A servo motor drives each leg of our platform by a toothed belt. Design the piece between motor and belt case, on which the motor slides to fit and tension the belt: 13 mm toward the leg and 3 mm away from it. 240 a year.

Datum: the motor's axis in its nominal place, x away from the leg.

- **Motor:** 116 mm square flange, 12 mm thick; 95 mm pilot; four M8 × 20 screws on a 130 mm circle at 45 degrees; 14.5 kg, 26 N m peak.
- **Case:** flat top with four M10 threads at x ±19, y ±74.5, for flange bolts with 22.3 mm heads.
- **Leg tube:** its wall stands at x -93.
- **Tensioner:** a pin with a 12 mm spigot, at x 62.
- **Cable clamp:** one M5 screw at x 84.

A flat part with slots suits laser cutting, and the motor's screws need threads, so it is 10 mm S355. The M8 screws find 8 mm of thread, one diameter. The threads are tapped in a jig. The part is then held by them while the 95 mm pilot bore is finished, which keeps motor and screws concentric.

- **Slots:** 11 mm wide for M10, with 16 mm of travel, set 5 mm off the bolts' nominal places to give 13 mm one way and 3 the other.
- **Outline:** a disc of 93 mm radius, cut straight at x -76. Uncut, it would reach x -106 when slid in and strike the leg tube at -93. The cut edge stops at -89.
- **Tensioner:** the spigot's hole is reamed, so the pin draws with little slack.
- **Clamp:** an M5 thread near the outer edge.

The model, in CadQuery:

```python
"""Motor plate."""

import math
import cadquery as cq

MOTOR_PILOT = 95
MOTOR_SCREWS_R = 65  # servo flange: pilot 95, bolt circle 130
PLATE_R, PLATE_T, PLATE_CUT = 93, 10, 76
PLATE_IN, PLATE_OUT, PLATE_SLOT = 13, 3, 11  # the motor plate's travel
TENSION_PIN_AT = 62
TENSION_SPIGOT = 12
PLATE_BOLTS = [(-19, 74.5), (19, 74.5), (19, -74.5), (-19, -74.5)]
CLAMP_SCREW = (84, 0)
SINK = 0.5

half_cut = math.sqrt(PLATE_R**2 - PLATE_CUT**2)

plate = (
    cq.Workplane("XY")
    .moveTo(-PLATE_CUT, -half_cut)
    .threePointArc((PLATE_R, 0), (-PLATE_CUT, half_cut))
    .close()
    .extrude(PLATE_T)
)

# the plate slides to fit and tension the belt
slots = (
    cq.Workplane("XY")
    .pushPoints([(x + (PLATE_IN - PLATE_OUT) / 2, y) for x, y in PLATE_BOLTS])
    .slot2D(PLATE_IN + PLATE_OUT + PLATE_SLOT, PLATE_SLOT)
    .extrude(PLATE_T)
)
plate = plate.cut(slots)

plate = (
    plate.faces(">Z")
    .workplane(origin=(0, 0, PLATE_T))
    .hole(MOTOR_PILOT)
    .faces(">Z")
    .workplane(origin=(0, 0, PLATE_T))
    .polarArray(MOTOR_SCREWS_R, 45, 360, 4)
    .hole(8)
    .faces(">Z")
    .workplane(origin=(0, 0, PLATE_T))
    .pushPoints([CLAMP_SCREW])
    .hole(5)
    .faces(">Z")
    .workplane(origin=(0, 0, PLATE_T))
    .pushPoints([(TENSION_PIN_AT, 0)])
    .hole(TENSION_SPIGOT)
)

plate = (
    plate.faces(">Z")
    .edges(cq.selectors.NearestToPointSelector((0, 0, PLATE_T)))
    .chamfer(SINK)
    .faces("<Z")
    .edges(cq.selectors.NearestToPointSelector((TENSION_PIN_AT, 0, 0)))
    .chamfer(SINK)
)

result = plate
```
